- Lies in the hopper of a grit-blasting cabinet and keeps scale and dropped parts out of a 76 mm suction hose below.
- Datum: centre of the hopper, at the top of two support bars.
- The hopper measures 385 × 512 mm inside at that height and narrows downward.
- The bars are 10 mm wide, run across the short side and lie 170 mm either side of the centre.
- Spent grit under 2 mm must fall through; anything thicker than 6 mm must stay on top.
- A dropped clamp of 2 kg may lie on it.
- The operator lifts it out by hand to empty it, without tools.
- 40 a year.

It has to pass grit, stop parts and lift out, so a flat loose plate with two handles is enough. I cut it by laser from 2 mm S235, weld the handles on and paint it. At 382 × 509 mm it leaves about 1.5 mm to the hopper on each side, and its 10 mm corner radii keep off the weld seams.

No finger goes into a 5 mm slot or the 1.5 mm gap at the edge, so the operator lifts it by two bows. They are of 6 mm round steel, 120 mm wide and 40 mm high inside, welded upright on the 28 mm solid strips at its two short ends.

The openings are 87 slots of 105 × 5 mm, in 29 rows of three. Slots clog less than round holes of the same width, and they leave 23% of the plate open.

Between the bars, the load runs through the bridges at the ends of the slots, 67 mm of steel in all. 2 kg in the middle gives 20 N × 340 / 4 = 1.7 N m, or 38 MPa. Carried by its bows, the plate spans 481 mm and bears its own 23 N too: 20 N × 481 / 4 + 23 N × 481 / 8 = 3.8 N m, or 85 MPa, so 2 mm will do.

The part in build123d (millimetres):

```python
"""Sieve. Lies loose on two bars, and keeps scale and dropped parts out of the hose"""

from build123d import *

DECK = 830
HOPPER_TOP = (805, 1170)
HOPPER_OUTLET = 160
HOPPER_LOW = 170
SIEVE_Z, SIEVE_SLOT, SIEVE_PITCH, SIEVE_GRID = 400, (105, 5), (117, 16), (3, 29)
SIEVE_PLAY = 1.5
COVER_T = 2
BOW_D, BOW_W, BOW_H, BOW_BEND = 6, 120, 40, 12  # the handles: width and height are inside


def hopper_size(z):
    return [HOPPER_OUTLET + (top - HOPPER_OUTLET) * (z - HOPPER_LOW) / (DECK - HOPPER_LOW) for top in HOPPER_TOP]


BOW_Y = (round(hopper_size(SIEVE_Z)[1] - 2 * SIEVE_PLAY) + SIEVE_PITCH[1] * (SIEVE_GRID[1] - 1) + SIEVE_SLOT[1]) / 4  # middle of the solid strip

with BuildPart() as sieve:
    with BuildSketch():
        RectangleRounded(*[round(size - 2 * SIEVE_PLAY) for size in hopper_size(SIEVE_Z)], 10)
        with GridLocations(*SIEVE_PITCH, *SIEVE_GRID):
            SlotOverall(*SIEVE_SLOT, mode=Mode.SUBTRACT)
    extrude(amount=COVER_T)
    x, top = (BOW_W + BOW_D) / 2, COVER_T + BOW_H + BOW_D / 2
    for y in (-BOW_Y, BOW_Y):  # a bow at each short end, welded upright
        with BuildLine(Plane.XZ.offset(-y)) as bow:
            FilletPolyline((-x, COVER_T), (-x, top), (x, top), (x, COVER_T), radius=BOW_BEND)
        with BuildSketch(Plane.XY.offset(COVER_T)):
            with Locations((-x, y)):
                Circle(BOW_D / 2)
        sweep(path=bow.line)

result = sieve.part
```
